Inside this housing the first stage of a vacuum pump turns. Places are (across, up) from the shaft axis; z runs back from the front face.

The steel rotor is 109.9 mm across and 135.92 long. It needs 0.08 mm end clearance in all and a 0.05 mm gap to the wall at the top. Its vanes may travel 18 mm. Flat plates close both ends.

Suction gas enters at (52, 60) from the front plate and must reach the chamber at both ends. Gas leaves at the rear to a 16 mm hole at (−52, 60). Surplus leaves upwards through three reeds, 66 by 20, under oil jets at z = 30, 65 and 100. Each reed has its middle at −8 across and is held by two M4 screws, at 6 and 17 across.

M10 tie rods pass at (±72, 32) and (±59, −68). At each end, 8 mm dowels stand at (−72, 72) and (74, 15). A sheet cover sits on a flat 84 up, with M5 screws at (±76), z = 24. Oil reaches 80 °C. Build rate: 1,000 a year.

The gaps must survive heating, so the housing has to grow with the steel rotor. Grey iron does. It is sand cast, stress relieved, bored, honed and ground.

A wall 55 mm above the axis and 73 mm below gives the 18 mm travel: a 128 mm bore, 9 mm under the shaft. The length is 136 mm, held to ±0.01. The wall below is 12 mm at mid-length and, with the casting's draft, 10.6 mm at the ends.

A 25 mm suction duct runs the whole length, drilled from both ends. Pockets 30 mm wide open it into the bore at each end, so a long chamber fills from both sides. A 16 mm wide pocket at the rear leads gas to the next stage.

Each reed lies in a well 10 mm deep, over a 14 mm port, where oil can collect and cover it. Dowel holes lie within a zone of 0.026 mm from the bore, because they set the rotor gap. The rear face has a groove 3 by 1.5 mm for an O-ring.

CAD program (CadQuery, mm):

```python
"""First stator."""

from math import atan2, degrees, hypot, radians, tan
import cadquery as cq

SUPPORT_L = 144
BORE = 128
OFFSET = 9
FRONT_T = 28
STAGE_1 = 136
DECK = 84
STATOR_R = 76
EAR_R = 13
DRAFT = 1.2
TIES = [(72, 32), (-72, 32), (59, -68), (-59, -68)]
DOWELS, DOWEL_END = [(-72, 72), (74, 15)], 10
DOWEL_SLIP = 8.02  # a dowel is driven into one piece and slides in the others, 8 F7
STACK_GROOVE = 3
STACK_DEPTH = 1.5
SUCTION = (52, 60)
TRANSFER = (-52, 60)
GAS_D = 30
TRANSFER_D = 16
REED_U = -8
REED_L = 66
REED_W = 20
REED_SUNK = 10
REED_SCREWS = (6, 17)
REED_PORT_U = -30
REED_PORT_D = 14
REEDS = (30, 65, 100)
BAFFLE_SCREW = 76
BAFFLE_SCREW_X = (196, 400)
STATOR_1_X = SUPPORT_L + FRONT_T
POINT = tan(radians(20))  # slope of a drill's point


def slot(workplane, a, b, width):
    """A slot whose end arcs are centred on a and b."""
    du, dv = b[0] - a[0], b[1] - a[1]
    return workplane.moveTo((a[0] + b[0]) / 2, (a[1] + b[1]) / 2).slot2D(
        hypot(du, dv) + width, width, degrees(atan2(dv, du))
    )


def stack_outline(z):
    """A thin blank of the casting's outline, with its top at z."""
    plane = cq.Workplane("XY", origin=(0, 0, z))
    blank = plane.moveTo(0, -OFFSET).circle(STATOR_R).extrude(-1)
    blank = blank.union(
        plane.polyline([(-DECK, -22), (DECK, -22), (DECK, DECK + 4), (-DECK, DECK + 4)]).close().extrude(-1)
    )
    for ear in TIES[2:]:
        blank = blank.union(slot(plane, (0, -OFFSET), ear, 2 * EAR_R).extrude(-1))

    def is_corner(edge):
        c = edge.Center()
        return c.y < DECK and all(hypot(c.x - u, c.y - v) > EAR_R + 0.1 for u, v in TIES[2:])

    return blank.edges("|Z").filter(is_corner).fillet(4)


def slab(length, top):
    """A casting that is parted at half its length; top: the height to which it is milled."""
    half = (
        stack_outline(length / 2)
        .faces(">Z").wires().toPending()
        .extrude(length / 2, taper=DRAFT, combine=False)
    )
    casting = half.mirror("XY", (0, 0, length / 2), union=True)
    milled = cq.Workplane("XY", origin=(0, top, 0)).box(2 * DECK + 10, 10, length, centered=(True, False, False))
    return casting.cut(milled)


def window(workplane, duct, width):
    """A port from a duct into the bore."""
    return slot(workplane, duct, (duct[0] * 0.65, duct[1] * 0.65 - OFFSET * 0.35), width)


def stack_groove(z):
    """The O-ring's groove in a joint: round the bore and both ports, inside the tie rods and dowels."""
    plane = cq.Workplane("XY", origin=(0, 0, z))
    line = (
        plane.moveTo(0, -OFFSET).circle(BORE / 2 + 5).extrude(-1)
        .union(
            plane.polyline([(-58, 20), (56, 20), (82, DECK - 4.5), (-68, DECK - 4.5)]).close().extrude(-1)
        )
        .edges("|Z").filter(lambda e: e.Center().y > 0).fillet(19)
        .faces(">Z").val().outerWire()
    )
    sides = line.offset2D(STACK_GROOVE / 2) + line.offset2D(-STACK_GROOVE / 2)
    return cq.Workplane("XY", origin=(0, 0, z)).add(sides).toPending().extrude(-STACK_DEPTH)


def tapped(d, pitch, depth, thread):
    """A tapped hole that goes down along -Y from the origin."""
    core = round(d - pitch + 0.01, 1) / 2
    return (
        cq.Workplane("XY")
        .polyline([
            (0, 0), (d / 2, 0), (d / 2, -thread), (core, -thread),
            (core, -depth), (0, -depth - core * POINT),
        ])
        .close()
        .revolve(360, (0, 0, 0), (0, 1, 0))
    )


bottom = cq.Workplane("XY")
joint = cq.Workplane("XY", origin=(0, 0, STAGE_1))

piece = slab(STAGE_1, DECK).cut(stack_groove(STAGE_1))

# reed wells and exhaust ports
floor = DECK - REED_SUNK
piece = piece.cut(
    cq.Workplane("XZ", origin=(0, DECK, 0))
    .pushPoints([(REED_U, z) for z in REEDS])
    .slot2D(REED_L + 4, REED_W + 4)
    .extrude(REED_SUNK)
)
piece = piece.cut(
    cq.Workplane("XZ", origin=(0, floor, 0))
    .pushPoints([(REED_PORT_U, z) for z in REEDS])
    .circle(REED_PORT_D / 2)
    .extrude(33)
)

# inlet and transfer ports
piece = piece.cut(window(bottom, SUCTION, GAS_D).extrude(20))
piece = piece.cut(window(joint, SUCTION, GAS_D).extrude(-16))
piece = piece.cut(window(joint, TRANSFER, TRANSFER_D).extrude(-16))

# tie rods, suction duct and dowels
piece = piece.cut(bottom.pushPoints(TIES).circle(11 / 2).extrude(STAGE_1))
piece = piece.cut(bottom.pushPoints([SUCTION]).circle(25 / 2).extrude(STAGE_1))
piece = piece.cut(bottom.pushPoints(DOWELS).circle(DOWEL_SLIP / 2).extrude(DOWEL_END + 2))
piece = piece.cut(joint.pushPoints(DOWELS).circle(8 / 2).extrude(-(DOWEL_END + 2)))

# reed screws
reed_screw = tapped(4, 0.7, 12, 9.5)
for z in REEDS:
    for u in REED_SCREWS:
        piece = piece.cut(reed_screw.translate((u, floor, z)))

# baffle screws
baffle_screw = tapped(5, 0.8, 13, 10)
for side in (-1, 1):
    piece = piece.cut(baffle_screw.translate((side * BAFFLE_SCREW, DECK, BAFFLE_SCREW_X[0] - STATOR_1_X)))

# bore
piece = piece.cut(bottom.moveTo(0, -OFFSET).circle(BORE / 2).extrude(STAGE_1))

result = piece
```
